This is the frame of a lockable, vented 1U server cover: 30,000 a year, indoors, dies without side cores. Millimetres from left end (x), mid-line (y), back (z); height limit 43.65.

Steel ears, 440.5–440.9 apart, take two tabs 9×2.5×4 at right (y ±10, front z 11.5) and two lugs 2×3×1.4 at left (y ±17, z 9.5–12.5). The left end swings out first. Pull: 100 N, ends or middle.

Slider: 11 wide, x 2.3–17, z 7–20.3, nose front z 11.5, travel 4 right, pad 8.8 round at x 7.5; springs on 3 mm pegs at y ±9.05 press 6 mm washers on x 14.3.

Lock: x 29.5, head seat z 22.3, barrel 12, flats 10.5, head 16×1.5, cam radius 12.25.

Cover screws: M3, x 8, y ±14.7, seat z 6.8.

Grille: 35.5 wide, z 5.2–13.2, pushed 50 N; M3 screws y ±9.75, x 41.5, 217.9 (seat 13.2), 433.5 (12.4).

Two slender rails beside the air windows must carry the pull, so the frame is die-cast A380 aluminium, powder coated. Rails 12.5 mm deep and about 2.5 mm thick see 50 × 208/(2 × 2.5 × 12.5²/6) = 80 MPa, half of yield.

Without side cores, nearly everything inside opens to the rear: the nose's notch, the slider's guide ribs, and the 3.6 mm forks through which the spring pegs drop. Ramps on the forks push the washers back. Four ledges for the grille's flanges are formed through the windows.

The frame is 440 ±0.3 mm long, at least 0.2 mm free at 20 °C. A square back corner would use 0.15 mm of that in the swing and jam when warm, so the ends fall back 3° behind the catches. The lock's collar is flatted against turning and also stops the slider after 4 mm. Bosses have tapered 2.85 mm pilots for thread-rolling screws.

The model, in CadQuery:

```python
"""Frame."""

import cadquery as cq
from math import cos, pi, radians, sqrt, tan

LENGTH, WIDTH, DEPTH = 440, 42, 23.5
CROWN_R, EDGE_R, LEFT_EDGE_R, RIGHT_EDGE_R, SCOOP_EDGE_R = 120, 2, 0.6, 1.8, 0.8
BLOCK, WINDOW = 44.5, 168  # the lock's block and the bridge are equally long
RAIL_TOP, SCOOP_R, SCOOP_LEAN = 16, 8, 30
FOOT, FOOT_H, FOOT_R, FOOT_LEAN = 3.8, 3.5, 2.5, 15
WALL = 2.7
END_WALL, INSIDE_R, ROOT_R, RIB, RIB_END_Y = 2.3, 0.9, 0.5, 2, 19.2
DRAFT, INSIDE_DRAFT, RIB_DRAFT, HOLE_DRAFT = 1, 2, 1.5, 3
END_LEAN = 3  # behind the catches the ends fall back, so that the bezel can swing between the ears
RIB_ROOT = DEPTH - WALL + 0.3
PLAY, SLIDE_PLAY = 0.25, 0.2
CATCH_Z = 11.5  # front face of the nose and of the tabs
NOSE_W = 11
NOSE_H = 4.5
LUG_Y, LUG_W, LUG_FRONT, LUG_REAR, LUG_OUT, LUG_R = 17, 2, 12.5, 9.5, 1.4, 0.3
TAB_Y, TAB_W, TAB_H, TAB_OUT, TAB_LEAD = 10, 9, 2.5, 4, 1.2
STROKE = 4
SLIDER_TOP = 20.3
PAD_X = 7.5
OPENING_W, OPENING_R = 9.6, 0.4
HEEL_X = 17
WING_T = 2
SPRING_FITTED = 9.5
SEAT_WASHER_T = 0.5
FORK_GAP, RAMP_Z, RAMP_L, GUIDE_Z = 3.6, 10.1, 3.3, 15
RIB_GROWTH = (RIB_ROOT - CATCH_Z) * tan(radians(RIB_DRAFT))  # a side, from the springs' axes to the ribs' roots
GUIDE_Y = NOSE_W / 2 + PLAY - RIB_GROWTH + RIB / 2
FORK_PITCH = FORK_GAP + RIB - 2 * RIB_GROWTH
SPRING_X = END_WALL + WING_T
SEAT_X = SPRING_X + SPRING_FITTED + SEAT_WASHER_T
LOCK_X = 29.5
LOCK_SEAT = 22.3
HEAD_D = 16
HEAD_H = 1.5
BARREL_D = 12
BARREL_AF = 10.5
LOCK_PLAY = 0.2
COLLAR_Z = 16.5  # the barrel's flats bear in the frame from the head to here
COLLAR_R = LOCK_X - HEEL_X - STROKE + (RIB_ROOT - CATCH_Z) * tan(radians(INSIDE_DRAFT))
CAM_GAP = 0.25
CAM_ROOM = 0.4
CAM_R = LOCK_X - HEEL_X - CAM_GAP
SHEET = 0.8
GRILLE_TOP = 13.2
GRILLE_W = 35.5
FLANGE_H = 8
CELL_PITCH = 6.5
FIRST_COLUMN = 49
COLUMN_PITCH = CELL_PITCH * cos(pi / 6)
MID_COLUMNS = (14, 52)
BRIDGE_COLUMN = 30
LEDGE_L, LEDGE_LAP, LEDGE_LAND, LEDGE_PLAY = 10, 0.5, 0.4, 0.2
LEDGE_Z = GRILLE_TOP - FLANGE_H - LEDGE_PLAY
LEDGES_X = [FIRST_COLUMN + column * COLUMN_PITCH for column in MID_COLUMNS]
COVER_TOP = CATCH_Z - NOSE_H - SLIDE_PLAY
BOSS_D = 5.6
PILOT_D = 2.85
PILOT_DEEP = 7.8
PILOT_LEAD = 0.3
COVER_SCREW_X, COVER_SCREW_Y = 8, 14.7
SCREW_Y = 1.5 * CELL_PITCH
LEFT_SCREW_X, BRIDGE_SCREW_X, RIGHT_SCREW_X = 41.5, FIRST_COLUMN + BRIDGE_COLUMN * COLUMN_PITCH, 433.5
BRACKET_TOP = GRILLE_TOP - SHEET
FIXINGS = [
    (COVER_SCREW_X, COVER_SCREW_Y, COVER_TOP),
    (LEFT_SCREW_X, SCREW_Y, GRILLE_TOP),
    (BRIDGE_SCREW_X, SCREW_Y, GRILLE_TOP),
    (RIGHT_SCREW_X, SCREW_Y, BRACKET_TOP),
]


def both_sides(x, y):
    return [(x, y), (x, -y)]


def trapezoid(width, height, lean, x=0, y=0):
    """Corners of a trapezoid with its wide side at y; with a negative height it hangs from there."""
    wide = width / 2
    narrow = wide - abs(height) * tan(radians(lean))
    return [(x - wide, y), (x + wide, y), (x + narrow, y + height), (x - narrow, y + height)]


def hang(sketch, top, bottom, draft):
    """Extrudes the sketch from top down to bottom, thinner toward its end."""
    return sketch.extrude(top - bottom, taper=draft).mirror("XY").translate((0, 0, top))


def meeting_edges(solid, *parts):
    """The solid's edges where its parts meet: those that none of the parts has by itself."""
    own = cq.Compound.makeCompound([edge for part in parts for edge in part.edges().vals()])
    return solid.edges().filter(
        lambda e: cq.Vertex.makeVertex(*e.positionAt(0.5).toTuple()).distance(own) > 1e-3
    )


def blend(casting, feature, end, radius=ROOT_R):
    """Adds the feature and rounds the corners where it meets the casting, short of the feature's rear end."""
    joined = casting.union(feature)
    corners = meeting_edges(joined, casting, feature).filter(lambda e: e.positionAt(0.5).z > end + 0.1)
    return corners.fillet(radius)


def crowned_block(end, wall, draft, edge_r, left_r, right_r):
    """The frame's drafted, crowned outline, set in by its walls: by end at the catches, by wall at the rails' top."""
    slope = tan(radians(draft))
    width = WIDTH - 2 * wall - 2 * (RAIL_TOP - FOOT_H) * tan(radians(DRAFT)) + 2 * RAIL_TOP * slope
    corners = trapezoid(width, DEPTH + 1, draft)
    section = (
        cq.Sketch()
        .polygon([*corners, corners[0]])
        .push([(0, DEPTH - CROWN_R)])
        .circle(CROWN_R - wall, mode="i")
        .reset()
        .vertices(">Y")
        .fillet(edge_r)
    )
    side = (
        cq.Workplane("XZ", origin=(0, WIDTH, 0))
        .polyline(trapezoid(LENGTH - 2 * end + 2 * CATCH_Z * slope, DEPTH + 1, draft, LENGTH / 2))
        .close()
        .extrude(2 * WIDTH)
    )
    return (
        cq.Workplane("YZ", origin=(-LENGTH / 2, 0, 0))
        .placeSketch(section)
        .extrude(2 * LENGTH)
        .intersect(side)
        .faces("<X")
        .edges("not <Z")
        .fillet(left_r)
        .faces(">X")
        .edges("not <Z")
        .fillet(right_r)
    )


def behind_ends(reach):
    """What lies beyond the end walls where they fall back, up to the catches' front face."""
    back = CATCH_Z * tan(radians(END_LEAN))
    ends = cq.Workplane("XZ", origin=(0, reach, 0))
    for end, out in ((0, -1), (LENGTH, 1)):
        corners = [(end + out * reach, 0), (end - out * back, 0), (end, CATCH_Z), (end + out * reach, CATCH_Z)]
        ends = ends.polyline(corners).close()
    return ends.extrude(2 * reach)


def frame_skin():
    """The frame's outside: three crowned blocks, two scoops, the openings in its face, guide lugs and fixed tabs."""
    spread = tan(radians(HOLE_DRAFT))
    block = crowned_block(0, 0, DRAFT, EDGE_R, LEFT_EDGE_R, RIGHT_EDGE_R)
    scoop = (
        cq.Workplane("XZ", origin=(0, WIDTH, 0))
        .polyline(
            trapezoid(
                WINDOW + 2 * tan(radians(SCOOP_LEAN)),
                RAIL_TOP - DEPTH - 1,
                SCOOP_LEAN,
                BLOCK + WINDOW / 2,
                DEPTH + 1,
            )
        )
        .close()
        .extrude(2 * WIDTH)
        .edges("|Y and <Z")
        .fillet(SCOOP_R)
    )
    scoops = scoop.union(scoop.translate((BLOCK + WINDOW, 0, 0)))
    skin = meeting_edges(block.cut(scoops), block, scoops).fillet(SCOOP_EDGE_R)
    # Opening for the thumb pad
    opening_w = OPENING_W + 2 * (DEPTH + 1 - SLIDER_TOP) * spread
    opening = hang(
        cq.Workplane().moveTo(PAD_X + STROKE / 2, 0).slot2D(STROKE + opening_w, opening_w),
        DEPTH + 1,
        SLIDER_TOP,
        HOLE_DRAFT,
    )
    skin = meeting_edges(skin.cut(opening), skin, opening).fillet(OPENING_R)
    # Recess for the lock's head
    head_r = HEAD_D / 2 + PLAY
    skin = skin.cut(cq.Solid.makeCone(head_r, head_r + HEAD_H * spread, HEAD_H, cq.Vector(LOCK_X, 0, LOCK_SEAT)))
    # Behind the parting, the feet and the end walls are drafted toward the rear
    half = [
        (WIDTH / 2 - FOOT_H * tan(radians(INSIDE_DRAFT)), 0),
        (WIDTH / 2, FOOT_H),
        (WIDTH, FOOT_H),
        (WIDTH, FOOT_H + DEPTH),
    ]
    drafted = (
        cq.Workplane("YZ", origin=(-1, 0, 0))
        .polyline([*half, *[(-y, z) for y, z in reversed(half)]])
        .close()
        .extrude(LENGTH + 2)
    )
    skin = skin.intersect(drafted).cut(behind_ends(WIDTH))
    # Guide lugs for the grooves of the left rack ear
    lugs = (
        cq.Sketch()
        .push(both_sides((1 - LUG_OUT) / 2, LUG_Y))
        .rect(LUG_OUT + 1, LUG_W)
        .reset()
        .vertices()
        .fillet(LUG_R)
    )
    skin = skin.union(
        cq.Workplane(origin=(0, 0, CATCH_Z)).placeSketch(lugs).extrude(LUG_FRONT - CATCH_Z, taper=HOLE_DRAFT)
    )
    skin = skin.union(hang(cq.Workplane().placeSketch(lugs), CATCH_Z, LUG_REAR, HOLE_DRAFT))
    # Tabs for the slots of the right rack ear, led in at both sides and behind
    tip = LENGTH + TAB_OUT
    tabs = (
        cq.Sketch()
        .push(both_sides(tip - (TAB_OUT + 1) / 2, TAB_Y))
        .rect(TAB_OUT + 1, TAB_W)
        .reset()
        .vertices(">X")
        .chamfer(TAB_LEAD)
    )
    skin = skin.union(hang(cq.Workplane().placeSketch(tabs), CATCH_Z, CATCH_Z - TAB_H, HOLE_DRAFT))
    return skin.cut(
        cq.Workplane("XZ", origin=(tip, WIDTH, CATCH_Z - TAB_H)).polygon(4, 2 * TAB_LEAD).extrude(2 * WIDTH)
    )


def over_ledges(width, bottom, side_draft):
    """Two wedges across the frame, one at the middle of each window, that widen toward the front."""
    height = RAIL_TOP - bottom
    wedges = cq.Workplane("XZ", origin=(0, WIDTH, 0))
    for x in LEDGES_X:
        wedges = wedges.polyline(trapezoid(LEDGE_L, -height, HOLE_DRAFT, x, RAIL_TOP)).close()
    across = (
        cq.Workplane("YZ")
        .polyline(trapezoid(width + 2 * height * tan(radians(side_draft)), -height, side_draft, 0, RAIL_TOP))
        .close()
        .extrude(LENGTH)
    )
    return wedges.extrude(2 * WIDTH).intersect(across)


def ledge_room():
    """The die forms the ledges through the windows, which leaves a faint flat on the rail in front of each"""
    return over_ledges(GRILLE_W + 2 * LEDGE_PLAY, LEDGE_Z, RIB_DRAFT)


def ledges():
    """Square in front, with a ramp behind for the grille's bends"""
    lip = GRILLE_W / 2 - LEDGE_LAP
    half = [
        (GRILLE_W / 2 + LEDGE_PLAY, FOOT_H),
        (lip, LEDGE_Z - LEDGE_LAND),
        (lip - LEDGE_LAND * tan(radians(HOLE_DRAFT)), LEDGE_Z),
    ]
    between = (
        cq.Workplane("YZ")
        .polyline([*half, *[(-y, z) for y, z in reversed(half)]])
        .close()
        .extrude(LENGTH)
    )
    return over_ledges(2 * RIB_END_Y, FOOT_H, RIB_DRAFT).cut(between)


def rear_relief(reach):
    """What lies behind the rails, between the feet."""
    return (
        cq.Workplane("XZ", origin=(0, reach, 0))
        .polyline(trapezoid(LENGTH - 2 * FOOT, FOOT_H, FOOT_LEAN, LENGTH / 2))
        .close()
        .extrude(2 * reach)
        .edges("|Y and >Z")
        .fillet(FOOT_R)
    )


def slider_ribs():
    """Guides for the slider, and forked seats whose ramps squeeze the springs as it drops in. The seats also carry the cover"""
    seat = SEAT_X - RIB_GROWTH
    ribs = cq.Workplane()
    for y, start in ((GUIDE_Y, 1), (GUIDE_Y + FORK_PITCH, seat)):
        clear_of_cam = LOCK_X - sqrt((CAM_R + CAM_ROOM) ** 2 - (y - RIB / 2) ** 2) + RIB_GROWTH
        ribs = ribs.pushPoints(both_sides((start + clear_of_cam) / 2, y)).rect(clear_of_cam - start, RIB)
    face = [(seat + (RIB_ROOT - z) * tan(radians(RIB_DRAFT)), z) for z in (RAMP_Z, GUIDE_Z)]
    room = (
        cq.Workplane("XZ", origin=(0, WIDTH, 0))
        .polyline([(0, GUIDE_Z), (0, COVER_TOP), (SEAT_X + RAMP_L, COVER_TOP), *face])
        .close()
        .extrude(2 * WIDTH)
    )
    return hang(ribs, RIB_ROOT, COVER_TOP, RIB_DRAFT).cut(room)


frame = (
    frame_skin()
    .cut(crowned_block(END_WALL, WALL, INSIDE_DRAFT, INSIDE_R, ROOT_R, INSIDE_R))
    .cut(rear_relief(WIDTH))
    .union(ledges())
    .cut(ledge_room())
)

# Collar for the lock, with the standard flatted hole of a 12 mm cam lock
collar = hang(cq.Workplane().moveTo(LOCK_X, 0).circle(COLLAR_R), RIB_ROOT, COLLAR_Z, INSIDE_DRAFT)
frame = blend(frame, collar, COLLAR_Z)
slack = LOCK_PLAY + 2 * (LOCK_SEAT - COLLAR_Z) * tan(radians(RIB_DRAFT))
barrel_r, flat = (BARREL_D + slack) / 2, (BARREL_AF + slack) / 2
corner = sqrt(barrel_r**2 - flat**2)
frame = frame.cut(
    cq.Workplane(origin=(LOCK_X, 0, COLLAR_Z))
    .moveTo(flat, -corner)
    .lineTo(flat, corner)
    .threePointArc((0, barrel_r), (-flat, corner))
    .lineTo(-flat, -corner)
    .threePointArc((0, -barrel_r), (flat, -corner))
    .close()
    .extrude(LOCK_SEAT - COLLAR_Z, taper=RIB_DRAFT)
)

# Ribs round the latch
frame = blend(frame, slider_ribs(), GUIDE_Z)

# Ribs that tie bosses to the rails; the one beside the lock shuts its block off from the window
ties = (
    cq.Workplane()
    .pushPoints([(LEFT_SCREW_X, 0)])
    .rect(RIB, 2 * RIB_END_Y)
    .pushPoints(both_sides(BRIDGE_SCREW_X, (SCREW_Y + RIB_END_Y) / 2))
    .rect(RIB, RIB_END_Y - SCREW_Y)
)
frame = blend(frame, hang(ties, RIB_ROOT, GRILLE_TOP, RIB_DRAFT), GRILLE_TOP, ROOT_R + 0.1)

# Bosses, cored for thread-rolling screws; those close to a wall run into it
for x, y, end in FIXINGS:
    root_r = BOSS_D / 2 + (RIB_ROOT - end) * tan(radians(RIB_DRAFT))
    if x == RIGHT_SCREW_X:
        outline = (
            cq.Workplane()
            .moveTo(x, y + root_r)
            .threePointArc((x - root_r, y), (x, y - root_r))
            .lineTo(LENGTH - END_WALL / 2, y - root_r)
            .lineTo(LENGTH - END_WALL / 2, y + root_r)
            .close()
        )
    elif x == COVER_SCREW_X:
        outline = (
            cq.Workplane()
            .moveTo(x - root_r, y)
            .threePointArc((x, y - root_r), (x + root_r, y))
            .lineTo(x + root_r, RIB_END_Y)
            .lineTo(x - root_r, RIB_END_Y)
            .close()
        )
    else:
        outline = cq.Workplane().moveTo(x, y).circle(root_r)
    boss = hang(outline, RIB_ROOT, end, RIB_DRAFT)
    frame = blend(frame, boss.union(boss.mirror("XZ")), end)
    for side_y in (y, -y):
        mouth = cq.Vector(x, side_y, end)
        pilot = cq.Solid.makeCone(PILOT_D / 2, PILOT_D / 2 - PILOT_DEEP * tan(radians(DRAFT)), PILOT_DEEP, mouth)
        lead = cq.Solid.makeCone(PILOT_D / 2 + PILOT_LEAD, 0, PILOT_D / 2 + PILOT_LEAD, mouth)
        frame = frame.cut(pilot).cut(lead)

# Notch that guides the nose, open to the rear
top = CATCH_Z + SLIDE_PLAY
frame = frame.cut(
    cq.Workplane("YZ", origin=(-1, 0, 0))
    .polyline(trapezoid(NOSE_W + 2 * PLAY + 2 * top * tan(radians(INSIDE_DRAFT)), top, INSIDE_DRAFT))
    .close()
    .extrude(END_WALL + 2)
)

result = frame
```
